- A key that guides a finger module along a slot and keeps it square. Crews slide the module by hand, then clamp it.
- Datum: the module's axis, and the underside of the slotted plate.
- Slot: 24.5 mm wide, end corners R3.5, in a plate 5.5 mm thick.
- Below: a seat in the module's top, 17.2 × 24.5 mm with R3.5 corners, 1.5 mm deep, its long side across the slot.
- Above: a clamp that must close on the plate and never on the key.
- Through it pass an air fitting of Ø10 on the axis and two M3 screws, 9.2 mm either side of it, across the slot.
- The module enters with its long side along the slot, then turns 90° clockwise, seen from above. It must stop there, square.
- Wet hall; 2,000 pieces a year.

A plain rectangle of 17 × 24.3 mm would guide well but couldn't turn: its diagonal is 29.7 mm in a 24.5 mm slot. Rounding two opposite corners to R8.5 solves that. Each arc is centred 3.65 mm from the axis, so it never reaches beyond 3.65 + 8.5 = 12.15 mm, inside the slot's half-width of 12.25 mm. The other two corners keep R3.5 and run into the slot's walls once the key is square, which gives the stop. It stops the key clockwise only: while the screws are slack, the module can turn back the way it came, so the key alone doesn't keep it square. So the fitting instructions must tell crews to hold the module clockwise against the stop while they tighten both screws. The screws tighten clockwise too, and so press it the same way; the clamp then holds it. The model's notes carry this instruction.

The thickness is 6.7 mm: 1.5 mm in the seat and 5.2 mm in the slot. That ends 0.3 mm below the plate's top, so the clamp closes on the plate.

A Ø10.5 hole passes the fitting and two Ø3.4 holes pass the screws, with 2.25 mm of metal between. The key is milled from 6061-T6 and black anodised, because it slides on aluminium.

The model, in FreeCAD:

```python
"""Connecting piece. The key that runs in the bracket's slot. Two corners are rounded, so it turns clockwise into the slot and stops square.
Until it is clamped it can turn back: hold the module clockwise against the stop while tightening both screws.
The origin is on the module's axis, at the key's underside, 1.5 mm below the plate's underside; x runs along the slot and z points up."""

import FreeCAD as App
import Part
from FreeCAD import Vector

EDGE = 0.3  # broken edges and small lead-ins
M3_CLEAR = 3.4
SLOT_R = 3.5
KEY_T = 17
KEY_W = 24.3
KEY_H = 6.7
LOCK_SCREW_Y = 9.2
FITTING_HOLE = 10.5


def pair(y, z=0):
    return [Vector(0, -y, z), Vector(0, y, z)]


def upright_edges(shape):
    return [e for e in shape.Edges if e.BoundBox.ZLength > KEY_H / 2]


key = Part.makeBox(KEY_T, KEY_W, KEY_H, Vector(-KEY_T / 2, -KEY_W / 2, 0))
key = key.makeFillet(KEY_T / 2, [e for e in upright_edges(key) if e.CenterOfMass.x * e.CenterOfMass.y > 0])
key = key.makeFillet(SLOT_R, [e for e in upright_edges(key) if e.CenterOfMass.x * e.CenterOfMass.y < -KEY_T * KEY_W / 5])
key = key.cut(Part.makeCylinder(FITTING_HOLE / 2, KEY_H))
key = key.makeChamfer(EDGE, [e for e in key.Edges if e.BoundBox.ZLength < 0.01])
for p in pair(LOCK_SCREW_Y):
    key = key.cut(Part.makeCylinder(M3_CLEAR / 2, KEY_H, p))

result = key
Part.show(result)
```
